A hopper dryer stands on the feed throat of a moulding machine. Its foot covers the machine's own screw holes, so an adapter has to go on first.

Datum: the machine's flat pad and the centre of its opening.
- Machine: 90 mm opening; four tapped M8 holes on a 130 mm circle, one toward the middle of each side.
- Dryer foot: four M6 bolts come down through it on a 116 mm square, and their tips end 1.4 mm above the pad. Its bore is 66 mm.
- Room: a recess under the foot, 165 mm square with 10 mm corner radii and up to 8 mm high. The foot lies flat on the adapter, so nothing may stand above that face.
- Load: parts hung on one side of the dryer tip it with 116 N m, toward the middle of one side.
- Pellets at up to 140 °C fall through and must find no ledge.
- 800 a year.

The adapter must be screwed down from above and then offer threads to the foot, all within 8 mm of height. I laser-cut it from 7.94 mm S235 plate, 164 mm square, and zinc plate it.

The M8 screws are countersunk. A sink of 18.4 mm puts their heads just under the face, and 3.2 mm of straight hole remains below it. The M6 holes are tapped right through. With the bolt tips 1.4 mm above the pad, 6.5 mm of thread is engaged, a little over one diameter.

When the dryer tips over the plate's edge, the two far M6 bolts pull at 82 + 58 = 140 mm. They share 116/0.14 = 830 N, or 415 N each, which is about 21 MPa in an M6. If the farthest M8 screw held alone, it would take 116/0.147 = 790 N.

The middle hole is 90 mm, as in the machine. It is wider than the foot's bore, so no ledge catches pellets.

The model, in CadQuery:

```python
"""Throat plate."""

import cadquery as cq

THICK_PLATE = 7.94
CLEAR = {3: 3.4, 4: 4.5, 5: 5.5, 6: 6.6, 8: 9, 12: 12.5, 16: 16.4, 20: 20.4}  # clearance holes
FOOT_BOLTS = 116
FOOT_BOLT_D = 6
THROAT_T = THICK_PLATE
THROAT_PLATE, THROAT_CORNER, OUTLET_D = 164, 10, 90
MOUNT_CIRCLE, MOUNT_SINK = 130, 18.4  # ISO 10642 M8, the heads just under the face

result = (
    cq.Workplane("XY")
    .box(THROAT_PLATE, THROAT_PLATE, THROAT_T, centered=(True, True, False))
    .edges("|Z")
    .fillet(THROAT_CORNER)
    .faces(">Z")
    .workplane()
    .hole(OUTLET_D)
    .faces(">Z")
    .workplane()
    .rarray(FOOT_BOLTS, FOOT_BOLTS, 2, 2)
    .hole(FOOT_BOLT_D)
    .faces(">Z")
    .workplane()
    .polarArray(MOUNT_CIRCLE / 2, 0, 360, 4)
    .cskHole(CLEAR[8], MOUNT_SINK, 90)
)
```
